A 72 kg spraying drone stands on four legs, and this is the rear left one, also used turned round at the front right: 1,000 a year. From the machine's centre on the ground, x left, y to the rear, its top enters an upright socket of 20.15 mm bore at (105, 136), from z = 596 to 623, with an M4 cross bolt along x at z = 606; its foot ends level at (305, 187, 14), pointing forward, where a 20 mm skid joins it by an inner plug made to suit, and the ground's push enters. A brace clamps round it with a 20.1 mm bore at (180, 253, 354), and it must pass outside the tank's corner, which slopes from (148, 132, 457) to (140, 226, 368). Loaded landings at 0.8 m/s must not bend it.

Socket and clamp fix the outside at 20 mm, so wall and path are what I can choose. Standing, a leg carries 72 x 9.81 / 4 = 177 N, and its lower bend lies about 195 mm to the side of the foot. That is 35 N m there. With a 3 mm wall the section has 597 mm3 and bears 58 MPa, so even without help from the skid 6061-T6 at 240 MPa begins to yield only at about 4 g. Whether a landing at 0.8 m/s stays under that has to be tested.

From the socket the tube drops straight to about z = 564, then bends and slopes out and back in one straight run. That run clears the tank's corner and gives the brace a straight length to grip. Near the ground it turns forward and runs level into the skid.

All bends have a 50 mm radius, two and a half diameters, so one tool makes them. The tube is bent soft and hardened to T6 later. The only hole is the 4.2 mm one for the cross bolt, inside the socket and far from the clamp.

The part in build123d (millimetres):

```python
"""Leg B."""

from functools import cache
from build123d import *

ARM_Z = 655  # the rotor arms' axes above the ground
ROOT_H = 50
BOTTOM_T = 4
BOTTOM_Z = ARM_Z - ROOT_H / 2 - BOTTOM_T
LEG_D, LEG_BEND = 20, 50
LEG_WALL = 3
SKID_X, SKID_Z, SKID_HALF = 305, 14, 187
LEG_AT, SOCKET_FLOOR = (105, -136), 3
LEG_PATH = [(*LEG_AT, BOTTOM_Z - SOCKET_FLOOR), (*LEG_AT, 548), (266, -386, 132), (SKID_X, -316, SKID_Z), (SKID_X, -SKID_HALF, SKID_Z)]
SOCKET_BOLT_Z = 606
CROSS_HOLE = 4.2
X = Vector(1, 0, 0)


def rod(at, along, d, length):
    return Solid.make_cylinder(d / 2, length, Plane(at, z_dir=along))


def holes(places, along, d, depth):
    add([rod(at, along, d, depth) for at in places], mode=Mode.SUBTRACT)


def bent_tube(path, bend, d, wall):
    with BuildLine() as line:
        FilletPolyline(*path, radius=bend)
    with BuildSketch(Plane(path[0], z_dir=Vector(path[1]) - Vector(path[0]))) as section:
        Circle(d / 2)
        Circle(d / 2 - wall, mode=Mode.SUBTRACT)
    sweep(section.sketch, line.wire())


@cache
def make_leg_a():
    """Front on the +x side, rear on the other."""
    with BuildPart() as leg:
        bent_tube(LEG_PATH, LEG_BEND, LEG_D, LEG_WALL)
        holes([(LEG_AT[0] - LEG_D, LEG_AT[1], SOCKET_BOLT_Z)], X, CROSS_HOLE, 2 * LEG_D)
    return leg.part


with BuildPart() as leg:
    add(mirror(make_leg_a(), Plane.XZ, mode=Mode.PRIVATE))

result = leg.part
```
